- Running surface for the ball bushings of a sliding arm; two per axis, 600 a year.
- The bushings take a 16 mm shaft. The worst one presses on it with about 170 N.
- The arm supports it along 280 mm in a concave seat, which stands up to 0.1 mm clear of it. Toughened acrylic adhesive fills this gap and sets while both end plates hold the shaft.
- An aluminium plate closes each end, with inner faces 280 mm apart. Each has a 10 mm bore, 2.7 mm deep, on the shaft's axis. These bores alone set the distance between the two shafts.
- An M6 x 16 screw comes through each plate on the same axis and reaches up to 13 mm into the shaft.
- All-day running, indoors in the dry; the bushings are greased.

Balls running on the shaft need a hard, ground surface, so it starts as bought 16 mm hardened shafting, and only the ends are worked.

The full diameter is 280 mm long, the same as the gap between the plates, so its shoulders seat against them. A spigot of 9.98 mm diameter and 2.5 mm length enters each bore. It stops 0.2 mm short of the bottom, so the shoulder seats and not the spigot's end. The spigots are turned with the shaft in a collet, which keeps them true to the running surface.

Each end is tapped M6, 16 mm deep, in the softer core under the hard skin. That leaves 3 mm beyond the screw, and about 2 mm of wall round the thread in the spigot. Small chamfers lead the spigots into their bores.

The part in CadQuery (millimetres):

```python
"""Guide shaft."""

import cadquery as cq

PITCH = {2.5: 0.45, 3: 0.5, 4: 0.7, 5: 0.8, 6: 1.0}
TAP_DRILL = {2.5: 2.05, 3: 2.5, 4: 3.3, 5: 4.2, 6: 5.0}
LEAD_IN, SMALL_LEAD_IN = 0.5, 0.3
SHAFT_D = 16
SHAFT_TAP = 16
SPIGOT_D = 10
SPIGOT_L = 2.5
SPIGOT_PLAY = 0.02
ARM_L = 280


def tap(body, face, m, depth):
    """A blind thread, drilled three pitches deeper."""
    body = body.faces(face).workplane().hole(m, depth)
    return body.faces(face).workplane().hole(TAP_DRILL[m], depth + 3 * PITCH[m])


UP = ">Z"
DOWN = "<Z"

r, spigot, end = SHAFT_D / 2, (SPIGOT_D - SPIGOT_PLAY) / 2, ARM_L / 2 + SPIGOT_L
half = [(r, ARM_L / 2 - LEAD_IN), (r - LEAD_IN, ARM_L / 2), (spigot, ARM_L / 2), (spigot, end - SMALL_LEAD_IN), (spigot - SMALL_LEAD_IN, end), (0, end)]
shaft = (
    cq.Workplane("XZ")
    .polyline([*[(x, -z) for x, z in half[::-1]], *half])
    .close()
    .revolve(360, (0, 0, 0), (0, 1, 0))
)
for face in (UP, DOWN):
    shaft = tap(shaft, face, 6, SHAFT_TAP)

result = shaft
```
